A greased case at a helicopter's tail holds two mitre gears. This part closes each side and carries a bearing of the tail rotor's 6 mm shaft. Datum: the crossing point of the gears' axes; z runs outward along the shaft.

- Case: flat face at z = 16, 33 mm across, with a 22 mm bore. Three M2 threads, 6 mm deep, lie on a radius of 13.5 mm at 70°, 180° and 290° from forward.
- Bearing: 6 x 13 x 5 mm with a flange 15 x 1.1 mm at its inner end, which lies at z = 20.
- A gear hub 16 mm across turns just inside the bearing.
- Load: about 50 N sideways and 25 N outward, at 7,000 rpm.
- Room: a sliding control sleeve comes down to z = 34, and a fin's edge passes 27 mm from the axis.
- Twenty a year.

The bearing lies outside the case's face, so the cover has to be a small cap and not a flat disc. It must also hold the shaft in line with the case's bore. Both needs suit turning: spigot and bearing seat are cut in one chucking and share an axis.

The spigot is 21.96 mm across and enters the 22 mm bore by 2 mm. A flange 33 mm across and 2.5 mm thick takes three M2 screws. Above it stands a 22 mm boss, hollowed to 18 mm, which leaves the gear's hub 1 mm all round. The screw heads pass the boss by 0.6 mm.

The boss ends in a 4 mm wall, bored to 13.02 mm for the bearing and its retaining compound. The bearing goes in from inside, so its flange bears on the wall and takes the outward push without relying on the bond.

The cap ends at z = 25.1, clear of the sleeve. 6061-T6 is ample at these loads.

CAD program (build123d, mm):

```python
"""Case cover. z = 0 here is the case's face, which is z = 16 in the brief; x points forward."""

import math
from build123d import *

CLEAR = {2: 2.2, 3: 3.4, 4: 4.5, 5: 5.5, 6: 6.6}
PLAY = 0.04
BOND = 0.02
LEAD_IN = 0.3
FLANGE = 1.1
UPPER_Y = 16
MITRE_MOUNT = 20
BOOM_D = 22
CASE_R = 16.5
COVER_SCREW_R = 13.5
COVER_SCREWS = (70, 180, 290)
COVER_FLANGE = 2.5
Z = Vector(0, 0, 1)
DOWN = (Align.CENTER, Align.CENTER, Align.MAX)


def at(origin, z=Z, x=None):
    return Location(Plane(origin, x_dir=x, z_dir=z))


def polar(r, degrees):
    return r * math.cos(math.radians(degrees)), r * math.sin(math.radians(degrees))


def outline(points):
    """A polygon; a third number rounds that corner."""
    with BuildSketch() as sketch:
        Polygon(*[p[:2] for p in points], align=None)
        for x, y, r in (p for p in points if len(p) == 3):
            fillet(sketch.vertices().sort_by_distance((x, y, 0))[0], r)
    return sketch.sketch


def spin(profile, mode=Mode.ADD):
    """Revolves a profile of (radius, z) about Z."""
    revolve(Plane.XZ * outline(profile), Axis.Z, mode=mode)


def bore(d, depth, *places):
    with Locations(*places):
        Cylinder(d / 2, depth, align=DOWN, mode=Mode.SUBTRACT)


def fit_bore(d, depth, *places):
    """A reamed or bored hole with a lead-in."""
    bore(d, depth, *places)
    with Locations(*places):
        Cone(d / 2, d / 2 + LEAD_IN, LEAD_IN, align=DOWN, mode=Mode.SUBTRACT)


spigot, seat = BOOM_D / 2 - PLAY / 2, MITRE_MOUNT + FLANGE - UPPER_Y
with BuildPart() as part:
    spin([(9, -2), (spigot - 0.3, -2), (spigot, -1.7), (spigot, 0), (CASE_R, 0), (CASE_R, COVER_FLANGE), (11, COVER_FLANGE), (11, seat + 2), (9, seat + 4), (0, seat + 4), (0, seat), (9, seat)])
    fit_bore(13 + BOND, 4, at((0, 0, seat), -Z))  # seat of an F686 bearing
    bore(CLEAR[2], COVER_FLANGE, *[(*polar(COVER_SCREW_R, a), COVER_FLANGE) for a in COVER_SCREWS])

result = part.part
```
